Two halves of a small air cylinder meet at a flat joint, and two air passages cross it. One seal must serve all three. Positions in mm from the cylinder's axis.
- Groove in the lower half: oval, outer wall 32.6×26.8 with 12.3 corners; 1.5 wide, 1.2 deep.
- Round seats of the same depth, 5.8 across, at (−13.5, −11) and (13.5, 11). A 2.97 mm hollow sleeve stands in each.
- The upper half closes 0.2 above the groove's rim. Its bore has a bevelled mouth of 30.7×24.7, where nothing can bear on the seal.
- Air at 6.5 bar, from the cylinder or from either sleeve, with oil and grease.
- Groove depth and gap together vary by 0.05.
- 3,000 a year.

A standard O-ring could seal the oval but not the two sleeves, so I mould one piece in NBR: a bead with an eye round each sleeve.

The closed gap is 1.4 mm. A bead 1.8 mm high is squeezed by 22 per cent, and still by about 15 per cent when thin rubber meets a deep gap. It lies against the groove's outer wall and is 1.05 mm wide, which ends within 0.1 mm of where the bore's bevel begins. The rest of the groove's width gives the rubber room to spread.

Air from a sleeve pushes the bead inward, off its land and into that bevel. So each eye has a heel behind it that fills the seat and bears on the inner wall.

The edges are rounded by 0.45 mm. The mould parts at half height, which keeps flash off the two faces that seal.

The model, in build123d:

```python
"""Gasket. The origin lies in its middle plane, where the mould parts."""

from build123d import *

TONGUE_W = 32.6
LEAD = 0.3
GROOVE = (TONGUE_W, 26.8, 12.3)
EYE_SEAT_D = 5.8
GASKET_W, GASKET_T, GASKET_R = 1.05, 1.8, 0.45
HEEL_BLEND = 1  # a heel behind each eye bears on the groove's inner wall, so that air from a sleeve can't push the bead off its land
RISER_X = 13.5
GUIDE_Y = 11
RISER_A, RISER_B = (-RISER_X, -GUIDE_Y), (RISER_X, GUIDE_Y)
GUIDE_SPOTS = [RISER_A, RISER_B]
GUIDE_D = 3


def grown(oval, by):
    """Length, width and corner of a rounded rectangle, so much larger all round."""
    length, width, corner = oval
    return length + 2 * by, width + 2 * by, corner + by


with BuildPart() as gasket:
    with BuildSketch(mode=Mode.PRIVATE) as opening:
        RectangleRounded(*grown(GROOVE, -GASKET_W))
        with Locations(*GUIDE_SPOTS):
            Circle(EYE_SEAT_D / 2, mode=Mode.SUBTRACT)
        fillet(opening.vertices(Select.LAST), HEEL_BLEND)
    with BuildSketch() as outline:
        RectangleRounded(*GROOVE)
        with Locations(*GUIDE_SPOTS):
            Circle(GUIDE_D / 2 + GASKET_W)
        blends = [v for v in outline.vertices() if Vector(v).length < Vector(RISER_B).length
                  and any((Vector(v) - Vector(spot)).length < EYE_SEAT_D / 2 for spot in GUIDE_SPOTS)]
        fillet(blends, LEAD)
        add(opening.sketch, mode=Mode.SUBTRACT)
        with Locations(*GUIDE_SPOTS):
            Circle(GUIDE_D / 2, mode=Mode.SUBTRACT)
    extrude(amount=GASKET_T / 2, both=True)
    rims = gasket.edges().group_by(Axis.Z)
    fillet(rims[0] + rims[-1], GASKET_R)

result = gasket.part
```
